- Arm under a robot's roller deck that bears the pivot of a swinging load stop, and a sensor. Datum: the deck's centre line.
- Root: the side of a 60 × 60 tube, 135 mm out. The deck's skin lies on that tube and on this arm, at one height.
- Two pivot plates, 9.5 mm thick, join its side at 250 and 340.5 mm out; the second ends at 350 mm. The pivot's axis is level with the arm's and 47 mm beside it.
- Sensor: M12 × 1 barrel, upright, 285.75 mm out, looking up between two rollers.
- A moving rod passes below, 233 to 240 mm out. Its top is 33 mm under the skin.
- Load: 1,050 N outward, up to 115 mm above the pivot and up to 83 mm beside the arm's axis.
- 480 a year.

The stop's push arrives as a twist: 1,050 N at 115 mm is 121 Nm, which bends the arm upright all the way to its root. The pull also acts up to 83 mm beside the arm, another 87 Nm in the flat. A square tube takes both. With 30 × 30 × 3 and 2,340 mm³ the two add up to 89 MPa in S235.

It can't be much higher. Its top is flush under the skin, and the rod below leaves 3 mm under a 30 mm tube.

So it is a piece of stock tube, sawn square to 215 mm: from the root to the outer face of the second pivot plate. It welds to the deck's tube and takes the plates on its flat side. That tube's corners are rounded to 6 mm, so the arm's upper wall, which takes the pull, stands off it by 0.8 mm at its inner face and 6 mm at the top. A bead on top would hold the skin up. So the gap itself is filled with weld over the wall's full 3 mm, and ground flush.

The sensor needs no bracket. Its M12 × 1 thread is in the lower wall, 150.75 mm from the root, and a 13.5 mm hole above lets the barrel through.

The part in CadQuery (millimetres):

```python
"""Outrigger. Its origin is on its axis at the root, 135 out from the deck's centre line; y runs outward, and z up."""

import cadquery as cq

CLEAR = {3: 3.4, 4: 4.5, 5: 5.5, 6: 6.6, 8: 9, 10: 11, 12: 13.5}  # ISO 273
CHAIN_PITCH = 12.7
ROLLERS = 11
ROLLER_PITCH = 5 * CHAIN_PITCH
ROLLER_YS = [(k - (ROLLERS - 1) / 2) * ROLLER_PITCH for k in range(ROLLERS)]
DECK_TUBE, DECK_TUBE_YS = (60, 60, 3), [-105, -35, 35, 105]  # the deck's tubes: width, height and wall, and their middles from the deck's centre line; the arm is welded to an outer one
OUTRIGGER = (30, 30, 3)
OUTRIGGER_END = 350
DECK_SENSOR_Y = ROLLER_YS[-1] - ROLLER_PITCH / 2  # under the outermost gap between the rollers


def hollow(wide, high, wall, length):
    """A cold-formed hollow section, EN 10219."""
    outside = cq.Workplane("XZ").rect(wide, high).extrude(-length).edges("|Y").fillet(2 * wall)
    inside = cq.Workplane("XZ").rect(wide - 2 * wall, high - 2 * wall).extrude(-length).edges("|Y").fillet(wall)
    return outside.cut(inside)


def drill(point, diameter, depth):
    return cq.Workplane("XY", origin=point).circle(diameter / 2).extrude(depth)


OUTRIGGER_ROOT = DECK_TUBE_YS[-1] + DECK_TUBE[0] / 2

tube = hollow(*OUTRIGGER, OUTRIGGER_END - OUTRIGGER_ROOT)  # at the root, weld fills the gap between the upper wall and the deck tube's rounded corner, and is ground flush
tube = tube.cut(drill((0, DECK_SENSOR_Y - OUTRIGGER_ROOT, OUTRIGGER[1] / 2), CLEAR[12], -OUTRIGGER[2]))
tube = tube.cut(drill((0, DECK_SENSOR_Y - OUTRIGGER_ROOT, -OUTRIGGER[1] / 2), 12, OUTRIGGER[2]))  # M12 x 1

result = tube
```
